Needed: a bearing for one end of a small hexagonal cam spindle, 3,000 a year.

- Spindle: 6.35 mm across flats. The bearing turns with it and must not work loose along it.
- Support: a steel sheet 1.5 mm thick with a 9.7 mm hole.
- Between the sheet's inner face and the first cam on the spindle there are 2.6 mm. The bearing fills this space and so stops the spindle moving toward the sheet.
- Outside the sheet there is free room for 3.8 mm along the spindle.
- Motion: 80° back and forth, a few thousand times, with no oil supply.
- Load: about 50 N for an instant at the end of each stroke.

The bearing has to grip a hexagon and run in a plain hole in sheet steel. PA6 does both: it gives enough for a press fit and slides on steel with little grease. Moulding forms the hexagonal bore without broaching.

The bore is 0.09 mm under the spindle's 6.35 mm, so it holds by friction. The journal is 9.5 mm, which leaves 0.2 mm of play in the hole and about 1.1 mm of wall at the hexagon's corners. It is 3.5 mm long, so it passes right through the sheet. Pressure is 50/(9.5 × 1.5) = 3.5 MPa, low for nylon.

A flange 14 mm across and 2.5 mm thick fills the space to the cam with 0.1 mm to spare. The journal's end has a small chamfer to find the hole.

The part in FreeCAD (millimetres):

```python
"""Spindle bush."""

import math

import FreeCAD as App
import Part
from FreeCAD import Vector

PLAY = 0.2
PLASTIC_PRESS = 0.09
HEX = 6.35
SPINDLE_BUSH = (9.5, 3.5, 14, 2.5)  # journal and its length, flange and its thickness

X = Vector(1, 0, 0)


def hexagon_bore(length, flats):
    radius = flats / 2 / math.cos(math.radians(30))
    points = []
    for i in range(6):
        angle = math.radians(60 * i)
        points.append(Vector(-length, radius * math.cos(angle), radius * math.sin(angle)))
    face = Part.Face(Part.makePolygon(points + points[:1]))
    return face.extrude(X * (2 * length))


length = SPINDLE_BUSH[1]
press = PLASTIC_PRESS

journal, _, flange, thickness = SPINDLE_BUSH
bush = Part.makeCylinder(flange / 2, thickness, Vector(0, 0, 0), X)
bush = bush.fuse(Part.makeCylinder(journal / 2, length, Vector(-length, 0, 0), X)).removeSplitter()
end = [e for e in bush.Edges if e.BoundBox.XMax < -length + 0.01]
bush = bush.makeChamfer(PLAY, end)
bush = bush.cut(hexagon_bore(length + thickness, HEX - press))

result = bush
Part.show(result)
```
